All plugs of an industrial robot meet its base at one panel, which also carries a board with six brake-release buttons. The base offers a flat seat of 116 x 340 mm round an opening of 82 x 306, with eight M6 threads at ±50 mm across and ±55 and ±162 along from the centre; the panel takes a 24-pole power socket (cutout 35 x 112, M4 screws at 32 x 130), two connectors with M20 x 1.5 threads, a connector and an air union with M16 x 1.5, and a 30 x 150 mm board on six pressed-in standoffs of 4.2 mm, whose buttons stand 18 mm apart behind snap-in boots for 12 mm holes in a 5 mm panel. Dust and splashes must stay out while people push and pull plugs, and 1,200 are needed a year.

One flat plate does it: S235, 5 mm thick, laser-cut and painted. The boots are made for that thickness, and it lets the connectors screw straight into the panel. An M20 x 1.5 thread gets 3.3 turns in 5 mm, where a 3 mm sheet would give two.

The outline fills the seat, 116 x 340 mm with 8 mm corners. The buttons stand in a row 24 mm to one side of the centre line, and the power cutout lies 16 mm to the other, which leaves 16.5 mm of plate between them. The four threads for connectors and air lie in the other half of the panel, inside the base's opening.

The laser cuts the outline, the power cutout, the screw holes and the button holes. The standoff holes are drilled and the threads tapped afterwards, because those have to be true to size.

The part in build123d (millimetres):

```python
"""Connector panel."""

import math
from collections import namedtuple
from build123d import *

LEAD = 0.6  # lead-in of every seat and spigot
THREAD_PITCH = {3: 0.5, 4: 0.7, 5: 0.8, 6: 1, 8: 1.25, 10: 1.5, 12: 1.75, 16: 1.5, 20: 1.5}
CLEARANCE = {3: 3.4, 4: 4.5, 5: 5.5, 6: 6.6, 8: 9, 10: 11, 12: 13.5}
DRILL_POINT, TWIST_DRILL_POINT = math.tan(math.radians(20)), math.tan(math.radians(31))  # height over radius of a 140 and a 118 degree point
PANEL = (116, 340)
PANEL_T = 5


def both(points):
    """The points and their mirror images in y."""
    return [(x, side * y) for x, y in points for side in (1, -1)]


def joined(arcs):
    """A face from arcs (start, middle, end, and so on) or sharp corners (point,), with straight lines between them."""
    edges = []
    for arc, following in zip(arcs, arcs[1:] + arcs[:1]):
        edges += [Edge.make_three_point_arc(*arc[k:k + 3]) for k in range(0, len(arc) - 1, 2)]
        edges += [Edge.make_line(arc[-1], following[0])] if (Vector(arc[-1]) - Vector(following[0])).length > 1e-6 else []
    return Face(Wire(edges))


def rounded(corners):
    """A polygon through corners (x, y, radius)."""
    arcs = []
    for before, (x, y, r), after in zip(corners[-1:] + corners, corners, corners[1:] + corners[:1]):
        p = Vector(x, y)
        a, b = (Vector(*before[:2]) - p).normalized(), (Vector(*after[:2]) - p).normalized()
        half = math.acos(a.dot(b)) / 2
        arcs.append((p + a * (r / math.tan(half)), p + (a + b).normalized() * (r / math.sin(half) - r), p + b * (r / math.tan(half))) if r else (p,))
    return joined(arcs)


def oblong(x0, x1, y0, y1, r):
    return rounded([(x0, y0, r), (x1, y0, r), (x1, y1, r), (x0, y1, r)])


def disc(r, x=0, y=0):
    return Face(Wire.make_circle(r, Plane((x, y, 0))))


def prism(face, z0, z1, on=Plane.XY, edge=0):
    """An extrusion between two heights over a plane; edge rounds its far end."""
    solid = Solid.extrude(on.offset(z0) * face, on.z_dir * (z1 - z0))
    return solid.fillet(edge, solid.faces().sort_by(Axis(on.origin, on.z_dir * (z1 - z0)))[-1].edges()) if edge else solid


def spun(corners, on=Plane.XY):
    """A body of revolution about a plane's normal, from corners (r, z) or (r, z, radius)."""
    return on * Solid.revolve(Plane.XZ * rounded([(*c, 0)[:3] for c in corners]), 360, Axis.Z)


Cut = namedtuple("Cut", "name kind plane points steps above pitch", defaults=[None])


def face_at(on, z, up=1):
    """The plane at height z over another, and the sign that y takes on it when it looks the other way."""
    return Plane(on.origin + on.z_dir * z, on.x_dir, on.z_dir * up), up


def feature(name, kind, face, points, steps, above, pitch=None):
    return Cut(name, kind, face[0], [(x, y * face[1]) for x, y in points], steps, above, pitch)


def drilled(name, face, points, d, depth, sink=0, above=0):
    """Through holes; sink is the diameter of the counterbore or spot face that ends on the plane."""
    return feature(name, "drill", face, points, [(sink, 0)] * bool(sink) + [(d, depth)], above)


def tapped(name, face, points, size, depth, through=False, sink=0, above=0, pitch=None):
    pitch = pitch or THREAD_PITCH[size]
    core = [] if through else [(round(size - pitch + 0.001, 1), depth + 2 * pitch)]
    return feature(name, "tap through" if through else "tap", face, points, [(sink, 0)] * bool(sink) + [(size, depth)] + core, above, pitch)


def cutter(cut):
    """The solids that a feature takes away."""
    if cut.kind == "face":
        return [prism(cut.points, 0, cut.above, cut.plane)]
    if cut.kind == "slot":
        return [prism(cut.points, 0, -cut.steps[0][1], cut.plane)]
    if cut.kind == "groove":
        (d, width), = cut.steps
        return [prism(disc(d / 2), 0, width, cut.plane)]
    if cut.kind == "spigot":
        (d, depth), = cut.steps
        return [spun([(d / 2 - LEAD, 0), (d / 2, -LEAD), (d / 2, -depth), (d / 2 + 10, -depth), (d / 2 + 10, 0)], cut.plane)]
    top, outline = cut.above, [(0, cut.above)]
    for d, depth, *seat in cut.steps:
        top = min(top, 0) if seat else top
        outline += [(d / 2 + LEAD, cut.above)] * bool(seat and len(outline) == 1 and cut.above)
        outline += [(d / 2 + LEAD, top), (d / 2, top - LEAD), (d / 2, -depth)] if seat else [(d / 2, top), (d / 2, -depth)]
        top = -depth
    point = TWIST_DRILL_POINT if "blind" in cut.kind else DRILL_POINT if cut.kind in ("tap", "ream") else 0
    tool = spun(outline + [(0, top - point * outline[-1][0])])
    return [tool.moved(cut.plane.location * Pos(x, y)) for x, y in cut.points]


def machine(cuts):
    """Cuts the features from the piece that is being built."""
    add([tool for cut in cuts for tool in cutter(cut)], mode=Mode.SUBTRACT, clean=False)


PANEL_SCREWS = both([(x, y) for x in (-PANEL[0] / 2 + 8, PANEL[0] / 2 - 8) for y in (55, PANEL[1] / 2 - 8)])
STANDOFF_D = 4.2
BRAKE_BOARD, BRAKE_AT, BUTTON_PITCH = (30, 150), (-24, 0), 18
BUTTONS = [(0, BUTTON_PITCH * (k - 2.5)) for k in range(6)]
BUTTON_HOLE = 12
POWER_AT, POWER_CUTOUT, POWER_SCREWS = (16, -72), (35, 112), both([(-16, 65), (16, 65)])  # a size 24 B bulkhead housing
MEASURING_INLET, USER_INLET, SIGNAL_INLET, AIR_AT = (18, 30), (18, 76), (-20, 102), (18, 122)


def shifted(points, by):
    return [(x + by[0], y + by[1]) for x, y in points]


def centred(size, r):
    return oblong(-size[0] / 2, size[0] / 2, -size[1] / 2, size[1] / 2, r)


def board_holes(board):
    return [(side * (board[0] / 2 - 4), end * (board[1] / 2 - 4)) for side in (1, -1) for end in (1, 0, -1)]


def pierced(outline, *holes):
    """A flat blank with round holes (diameter, points)."""
    with BuildSketch() as blank:
        add(outline)
        for d, points in holes:
            with Locations(*points):
                Circle(d / 2, mode=Mode.SUBTRACT)
    return blank.sketch


def panel_blank():
    outline = centred(PANEL, 8) - centred(POWER_CUTOUT, 6).moved(Pos(*POWER_AT))
    return pierced(outline, (CLEARANCE[6], PANEL_SCREWS), (BUTTON_HOLE, shifted(BUTTONS, BRAKE_AT)))


PANEL_TOP = face_at(Plane.XY, PANEL_T)
PANEL_CUTS = [
    drilled("standoffs", PANEL_TOP, shifted(board_holes(BRAKE_BOARD), BRAKE_AT), STANDOFF_D, PANEL_T),
    *[tapped(name, PANEL_TOP, points, size, PANEL_T, through=True) for name, points, size in (("socket screws", shifted(POWER_SCREWS, POWER_AT), 4), ("user and signal inlets", [USER_INLET, SIGNAL_INLET], 20), ("measuring and air inlets", [MEASURING_INLET, AIR_AT], 16))],
]

with BuildPart() as part:
    extrude(panel_blank(), PANEL_T, dir=(0, 0, 1))
    machine(PANEL_CUTS)

result = part.part
```
